This is the left leg's link from an exoskeleton's knee drive to its adjustable lower shin. Dimensions run down from the knee axis.

- Drive output: flat 58 mm face, 22 mm pilot, eight M5 threads on a 42 mm circle.
- Knee stop: a fixed lug on the drive, 6 mm wide, 10° long between its end centres, at 43 mm radius. It stands 7 mm past the output face and points straight up the thigh. The knee must stop at 2° past straight and at 114° bent.
- Lower shin: a groove 36.2 mm wide, with three M6 threads 20 mm apart, the top one 190 mm above the ankle. Knee to ankle: 380 to 460 mm in 20 mm steps.
- Leg cuff: two M6 screws at 95 and 155 mm, from the wearer's side. Cable clip: M4 at 135 mm.
- Peak torque 120 N m. The cuff may push with 960 N, 85 mm inboard.
- Nothing may stand proud toward the wearer.
- Ten a year.

The knee stop shapes this part. The lug runs in a curved slot 7 mm wide, and its end takes 120 / 0.043 = 2.8 kN over 6 × 7 mm, or 67 MPa. The slot is 8 mm deep and blind, so the wearer's side stays closed. With a 4 mm floor that makes the plate 12 mm thick.

I mill it from 7075-T6. The head is 106 mm across, which leaves 6.5 mm of rim outside the slot. A second curved pocket, 9 mm deep, takes weight out of the head where neither slot nor bar needs the metal. The eight M5 heads sink 5.5 mm into the wearer's face.

Below, a 36 mm bar fits the groove. At 120 N m it bends with 47 MPa across a hole, and the cuff twists it with 82 N m, about 59 MPa in shear. Seven 6.6 mm holes from 190 to 310 mm give the five lengths, always with three screws. The slot is one-handed, so the right leg needs a mirrored piece.

The model, in FreeCAD:

```python
"""Upper shin. The knee axis is z; y points up the leg, so the brief's dimensions run toward -y, and x to the rear. The wearer's face is z = 0."""

import math
import FreeCAD as App
import Part
from FreeCAD import Vector

ANKLE_Z = 100
SHIN = 400
KNEE_Z = ANKLE_Z + SHIN
KNEE_RANGE = (-2, 112)
OVERRUN = 2  # degrees from the bent knee's software limit to its hard stop; the straight knee's limit is the stop itself
LEVER_T = 12
BAR_W = 36
SETTING = 20  # step of the length setting
LEAD_IN = 0.5
OUTPUT_PILOT = 22
OUTPUT_PCD = 42
STOP_D, STOP_R, STOP_SLOT, LUG_H, LUG_ARC = 6, 43, 7, 8, 5  # the drive's lug runs in this part's slot, and bears the peak torque; it is 8 high from a root 1 behind the output face
LEVER_HEAD = 106
NECK_R = 20
CORNER_R = 6
UPPER_SHIN_L = 320
SHIN_BOLTS = (210, 230, 250)
SHIN_CLIP = 135
OUTPUT_SINK = 5.5
LEVER_POCKET = (17, 39.5)
POCKET_FLOOR = 3
SHIN_CUFF_Z = 375
CUFF_BOLT = 30
CLEAR = {3: 3.4, 4: 4.5, 5: 5.5, 6: 6.6}


def polar(r, angle):
    return Vector(r * math.cos(math.radians(angle)), r * math.sin(math.radians(angle)), 0)


def ring(pcd, count, first=0):
    return [polar(pcd / 2, first + k * 360 / count) for k in range(count)]


def drill(d, spots, deep=LEVER_T):
    """Cylinders that rise from the wearer's face."""
    return [Part.makeCylinder(d / 2, deep, spot) for spot in spots]


def seat(d, thick, lead=LEAD_IN):
    """A bore through a plate, with a lead-in at both mouths."""
    return [
        Part.makeCylinder(d / 2, thick),
        Part.makeCone(d / 2 + lead, d / 2, lead),
        Part.makeCone(d / 2, d / 2 + lead, lead, Vector(0, 0, thick - lead)),
    ]


OUTPUT_RING = ring(OUTPUT_PCD, 8, 22.5)


def arc_slot(first, last, wide, radius=STOP_R):
    inner, outer = radius - wide / 2, radius + wide / 2
    middle = (first + last) / 2
    edges = [
        Part.Arc(polar(outer, first), polar(outer, middle), polar(outer, last)).toShape(),
        Part.Arc(polar(outer, last), polar(radius, last) + polar(wide / 2, last + 90), polar(inner, last)).toShape(),
        Part.Arc(polar(inner, last), polar(inner, middle), polar(inner, first)).toShape(),
        Part.Arc(polar(inner, first), polar(radius, first) + polar(wide / 2, first - 90), polar(outer, first)).toShape(),
    ]
    return Part.Face(Part.Wire(edges))


def link_outline(head, wide, reach):
    """A round head that blends into a bar along y."""
    r, x = head / 2, wide / 2
    neck = Vector(x + NECK_R, -math.sqrt((r + NECK_R) ** 2 - (x + NECK_R) ** 2), 0)
    on_head = neck * (r / (r + NECK_R))
    on_bar = Vector(x, neck.y, 0)
    neck_mid = neck + (on_head + on_bar - neck * 2).normalize() * NECK_R
    corner = Vector(x - CORNER_R, reach + CORNER_R, 0)
    corner_mid = corner + polar(CORNER_R, -45)

    def side(a, b, c, d, e, f):
        return [Part.Arc(a, b, c).toShape(), Part.makeLine(c, d), Part.Arc(d, e, f).toShape()]

    right = [on_head, neck_mid, on_bar, Vector(x, corner.y, 0), corner_mid, Vector(corner.x, reach, 0)]
    left = [Vector(-p.x, p.y, 0) for p in right]
    top = Part.Arc(right[0], Vector(0, r, 0), left[0]).toShape()
    end = Part.makeLine(left[-1], right[-1])
    return Part.Face(Part.Wire([top] + side(*left) + [end] + side(*reversed(right))))


def stop_slot(first, last):
    """For a lug whose middle stops at first and last degrees."""
    reach = LUG_ARC - math.degrees((STOP_SLOT - STOP_D) / 2 / STOP_R)
    return arc_slot(first - reach, last + reach, STOP_SLOT)


def lever_pockets(stop, spare):
    """(shape, depth) in the face that lies against the drive: the blind stop slot, and a pocket between the spare degrees"""
    return [(stop_slot(*stop), LUG_H), (arc_slot(*spare, *LEVER_POCKET), LEVER_T - POCKET_FLOOR)]


def cuff_taps(z):
    """A cuff's own holes, which no length screw uses."""
    return drill(6, [Vector(0, z - KNEE_Z + s * CUFF_BOLT, 0) for s in (1, -1)])


outline = link_outline(LEVER_HEAD, BAR_W, -UPPER_SHIN_L)
pockets = lever_pockets((90 - KNEE_RANGE[1] - OVERRUN, 90 - KNEE_RANGE[0]), (125, 220))
holes = (
    drill(CLEAR[5], OUTPUT_RING)
    + drill(10, OUTPUT_RING, OUTPUT_SINK)
    + drill(CLEAR[6], [Vector(0, -y, 0) for y in range(SHIN_BOLTS[0] - SETTING, UPPER_SHIN_L, SETTING)])
    + cuff_taps(SHIN_CUFF_Z)
    + drill(4, [Vector(0, -SHIN_CLIP, 0)])
)

piece = outline.extrude(Vector(0, 0, LEVER_T))
for shape, deep in pockets:
    piece = piece.cut(shape.translated(Vector(0, 0, LEVER_T - deep)).extrude(Vector(0, 0, deep)))
for tool in seat(OUTPUT_PILOT, LEVER_T) + holes:
    piece = piece.cut(tool)

result = piece.removeSplitter()
Part.show(result)
```
